The control electronics of a wall-hung voltage stabilizer sit on one upright carrier in front of its transformer. Please design that carrier; we build 1,200 a year.

Datum is the middle of four M4 posts at ±97 mm across and ±79 mm up, seen from the front. The posts scatter by 1 mm in height. They are earthed, and the carrier must be earthed through them.

It holds, in front:
- two boards of 86 × 110 mm, centred 48 mm left and right and 27 mm down, with fixings at 76 × 100 mm;
- a 0.8 kg supply transformer, with screws at ±36 mm, 58 mm up, and its mass 26 mm forward;
- an insulating strip 12 mm wide that hangs down, with screws 24 mm right, 93 and 103 mm down, which must stay accessible.

Cables need ties near both side edges, 30 mm down and 65 mm up; at the right edge, 79 mm up; and 63.5 mm left, 79 mm up.

Everything mounts on one plane and the loads are small, so this is a flat blank of 1.2 mm galvanised steel, 218 × 174 mm. The supply transformer is the heaviest item: 0.8 × 9.81 N × 26 mm over a section of about 50 mm³ is only 4 MPa. The sheet comes with its zinc, so it needs no coating, and it makes earth contact at the posts.

The post holes are upright slots, 7 × 5 mm. An M4 screw can shift 1.5 mm up or down in them, which covers the scatter.

Boards, transformer and strip use twelve 4.2 mm holes for pressed-in M3 standoffs and nuts. A tongue 14 mm wide runs 22 mm below the lower edge and carries the strip's two screws, where no board covers them.

Seven slots of 9 × 3 mm take the cable ties. Those at the sides lie 5.5 mm from the edge, so that a tie can loop round it. The laser cuts all of this in one pass.

The model, in OpenSCAD:

```openscad
// Board plate, in x and y about the middle of the four posts. It is drawn from behind:
// +x is left as seen from the front, z = 0 is the front face and +z points to the rear.
// Heights in the constants are the product's, where the middle of the posts lies at CORE_Z.

$fn = 96;
eps = 0.01;

SHEET = 1.2;  // thickness
YOKE_PITCH = 158;
CORE_Z = 308;
YOKE_Z = [CORE_Z - YOKE_PITCH / 2, CORE_Z + YOKE_PITCH / 2];
MODULE_PITCH = 24;
RIBBON_X = -MODULE_PITCH;  // middle of the insulating strip, here called the bridge
POST_X = 97;
PLATE_W = 218;
PLATE_H = 174;
POST_SLOT = [7, 5];  // for the scatter of the posts in height
FEED_TIE_Z = [278, 373];
TOP_TIE_X = 63.5;
DISPLAY_TIE_Z = YOKE_Z[1];
BRIDGE_W = 12;
BRIDGE_SCREW_Z = [205, 215];
PLATE_HOLES = [76, 100];
PLATE_BOARD_X = 48;
PLATE_BOARD_Z = 281;
CONTROL_AT = [-PLATE_BOARD_X, PLATE_BOARD_Z];
FILTER_AT = [PLATE_BOARD_X, PLATE_BOARD_Z];
SUPPLY_AT = [0, 366];
SUPPLY_HOLES = 72;
TIE_SLOT = [9, 3];  // for a cable tie
TIE_INSET = 5.5;  // its middle from the edge
CLINCH_3 = 4.2;  // shank

function grid(pitch, count = [2, 2], at = [0, 0]) = [
    for (i = [0 : count[0] - 1], j = [0 : count[1] - 1])
        [at[0] + (i - (count[0] - 1) / 2) * pitch[0],
         at[1] + (j - (count[1] - 1) / 2) * pitch[1]]
];

POSTS = grid([2 * POST_X, YOKE_PITCH], at = [0, CORE_Z]);
PLATE_STANDOFFS = concat(grid(PLATE_HOLES, at = CONTROL_AT), grid(PLATE_HOLES, at = FILTER_AT));
SUPPLY_SCREWS = grid([SUPPLY_HOLES, 0], [2, 1], SUPPLY_AT);
BRIDGE_SCREWS = [for (z = BRIDGE_SCREW_Z) [RIBBON_X, z]];
FEED_TIES = [for (s = [-1, 1], z = FEED_TIE_Z) [s * (PLATE_W / 2 - TIE_INSET), z]];
DISPLAY_TIE = [TIE_INSET - PLATE_W / 2, DISPLAY_TIE_Z];
TOP_TIES = grid([2 * TIE_INSET, 0], [2, 1], [TOP_TIE_X, YOKE_Z[1]]);

module place(points) {
    for (p = points) translate(p) children();
}

module rounded_rectangle(w, h, r) {
    offset(r = r) square([w - 2 * r, h - 2 * r], center = true);
}

// upright, size is [overall length, width]
module slot(size) {
    hull()
        for (s = [-1, 1])
            translate([0, s * (size[0] - size[1]) / 2]) circle(d = size[1]);
}

module outline() {
    rounded_rectangle(PLATE_W, PLATE_H, 4);
    // a tongue, so that no board covers the bridge's screws
    translate([RIBBON_X, BRIDGE_SCREW_Z[0] - BRIDGE_W / 2 - CORE_Z + PLATE_H / 4])
        rounded_rectangle(BRIDGE_W + 2, PLATE_H / 2, 3);
}

module openings() {
    // for the ties of the two feed cables and the display lead
    place(concat(FEED_TIES, [DISPLAY_TIE])) slot(TIE_SLOT);
    // and of the leads that go up from the filter board
    place(TOP_TIES) slot(TIE_SLOT);
    place(POSTS) slot(POST_SLOT);
    place(concat(PLATE_STANDOFFS, SUPPLY_SCREWS, BRIDGE_SCREWS)) circle(d = CLINCH_3);
}

module plate() {
    difference() {
        linear_extrude(SHEET) outline();
        translate([0, -CORE_Z, -eps]) linear_extrude(SHEET + 2 * eps) openings();
    }
}

plate();
```
